We need the stiff core of a 200 mm suction cup for lifting steel plate. Nitrile rubber is moulded and bonded round it; the rubber's raised back is 148 mm across, and the core must lie inside that.

On top sits a round flange, 68 mm in diameter, that holds the ball joint by four M5 × 16 screws on a 52 mm circle. The flange is 11 mm thick under their heads. A rubber cushion 16 mm in diameter has to rise through the core's centre and press on the ball. Beside the flange, a G1/4 elbow with a 17 mm hexagon takes the air out. The cup normally carries 920 N and at −75 kPa can pull 1.9 kN before it lets go. No air may leak past the screws. Volume is 2,000 a year.

The core is a flat disc, so it is laser cut from S235, then drilled and tapped in a jig. A phosphate coat and a bonding agent give the rubber its bond. At 140 mm diameter it leaves about 4 mm of rubber round its edge.

The screws set the thickness. They reach 5 mm into the disc, so the M5 threads are 6.3 mm deep and the drill goes 7.6 mm plus its point, 8.9 mm in all. In a 10 mm disc that leaves 1.1 mm of steel, and no air can pass. Bending at 1.9 kN is low at this thickness.

The G1/4 port goes right through, 52 mm from the centre and midway between two screws. There the elbow's hexagon clears the flange by 8 mm, and 11 mm of steel remains to the rim. The 16 mm hole in the middle lets the cushion through.

The part in FreeCAD (millimetres):

```python
"""Cup disc."""

import FreeCAD as App
import Part
from FreeCAD import Vector
from math import cos, radians, sin, tan

M5_D, M5_CORE = 5, 4.2
G14_D = 13.16
DRILL_POINT = 118
DISC_D = 140
DISC_T = 10
DISC_Z = 20
CUSHION_D = 16
DISC_TOP = DISC_Z + DISC_T
DISC_TAP, DISC_DRILL = 6.3, 7.6
CUP_PORT_R = 52
FLANGE_PCD, FLANGE_SCREWS, FLANGE_CLOCK = 52, 4, 45


def rod(d, start, end, x=0, y=0):
    return Part.makeCylinder(d / 2, end - start, Vector(x, y, start))


def drilled(x, y, top, d, depth):
    point = d / 2 / tan(radians(DRILL_POINT / 2))
    half = Part.makePolygon([
        Vector(0, 0, 0),
        Vector(0, 0, -depth - point),
        Vector(d / 2, 0, -depth),
        Vector(d / 2, 0, 0),
        Vector(0, 0, 0),
    ])
    drill = Part.Face(half).revolve(Vector(0, 0, 0), Vector(0, 0, 1), 360)
    return drill.translated(Vector(x, y, top))


def circle_of(d, count, first):
    return [(d / 2 * cos(a), d / 2 * sin(a)) for a in (radians(first + k * 360 / count) for k in range(count))]


FLANGE_HOLES = circle_of(FLANGE_PCD, FLANGE_SCREWS, FLANGE_CLOCK)

disc = rod(DISC_D, DISC_Z, DISC_TOP)
disc = disc.cut(rod(CUSHION_D, DISC_Z - 1, DISC_TOP + 1))
disc = disc.cut(rod(G14_D, DISC_Z - 1, DISC_TOP + 1, CUP_PORT_R))  # G1/4
for x, y in FLANGE_HOLES:
    disc = disc.cut(drilled(x, y, DISC_TOP, M5_CORE, DISC_DRILL))
    disc = disc.cut(rod(M5_D, DISC_TOP - DISC_TAP, DISC_TOP, x, y))

result = disc.removeSplitter()
Part.show(result)
```
